We need a gland that closes the selector of a bottle-top burette: it backs the spring that seats the plug, and steadies the plug's stem. 2,000 a year.

Zero is the shoulder in the valve block, a flat ring from 18.1 to 21 mm across. Going outward, the block is threaded 22 x 1 from 1.5 to 6 mm and opens to 23 mm beyond that. The plug's flange, 17 mm across, ends at 2 mm. On it lies a wave spring, 13 x 17.5, which gives its 55 N when it is 3.7 mm high. The stem is 11.94 mm across. The turning spout's back face is at 10.6 mm.

A hand on the spout presses the stem sideways here with about 90 N; that is an estimate (480 N mm/12.3 mm = 39 N on the spout's arm, x 40/18 for its overhang). The spout turns through 180° many times a day, and the gland must not unscrew with it.

It sees splashes of acid, alkali and bleach, and is steamed with the block at 121 °C.

The spring's force should not depend on how far the gland is screwed in. The gland therefore has a nose that stops on the block's shoulder, and a recess 5.7 mm deep: 5.7 - 2 = 3.7 mm is left for the spring, which gives 55 N. The recess is 18.2 mm across, so spring and flange turn free in it.

I turn it from PTFE, which needs no grease as a bearing and bears splashes and steam. The bore is 12 mm, 0.03 mm clear of the stem on each side, and 3.8 mm long. The sideways load presses on it with 90/(12 x 3.8) = 2 MPa.

PTFE also lets spring and stem slip: at a friction of 0.1, together they drag the gland round with 0.1 x (55 x 7.6 + 90 x 6) = 96 N mm, which the tightened thread should hold.

The front face is at 9.5 mm, 1.1 mm short of the spout. Two 2 mm holes in it take a pin spanner; their drilled points leave 1.2 mm above the recess.

CAD program (OpenSCAD, mm):

```openscad
// Selector gland. z runs outward; the shoulder in the valve block, zero in the brief, is at z = COLLAR_Z.

$fn = 96;

COLLAR_Z = 17.8;
COLLAR_T = 2;
FLAT_Z = 28.3;
WAVE_H = 3.7;
GLAND_D = 22;
GLAND_BORE = 12;
GLAND_RECESS_R = 9.1;
GLAND_NOSE = 1.8;
GLAND_RECESS = COLLAR_Z + COLLAR_T + WAVE_H;
GLAND_FRONT = FLAT_Z - 1;
SPANNER_D = 2;
SPANNER_DEPTH = 2;
SPANNER_R = 8.5;
eps = 0.01;

// A hole with a drill point that goes down from z = 0.
module hole(d, depth) {
    rotate_extrude()
        polygon([
            [0, eps],
            [d / 2, eps],
            [d / 2, -depth],
            [0, -depth - 0.3 * d]
        ]);
}

GLAND_OUT = [
    [GLAND_D / 2 - 0.6, COLLAR_Z],
    [GLAND_D / 2 - 0.6, COLLAR_Z + GLAND_NOSE],
    [GLAND_D / 2, COLLAR_Z + GLAND_NOSE + 0.6],
    [GLAND_D / 2, GLAND_FRONT]
];
GLAND_IN = [
    [GLAND_BORE / 2, GLAND_FRONT],
    [GLAND_BORE / 2, GLAND_RECESS],
    [GLAND_RECESS_R, GLAND_RECESS],
    [GLAND_RECESS_R, COLLAR_Z]
];

module gland() {
    difference() {
        rotate_extrude()
            polygon(concat(GLAND_OUT, GLAND_IN));
        for (s = [-1, 1])
            translate([s * SPANNER_R, 0, GLAND_FRONT])
                hole(SPANNER_D, SPANNER_DEPTH);
    }
}

gland();
```
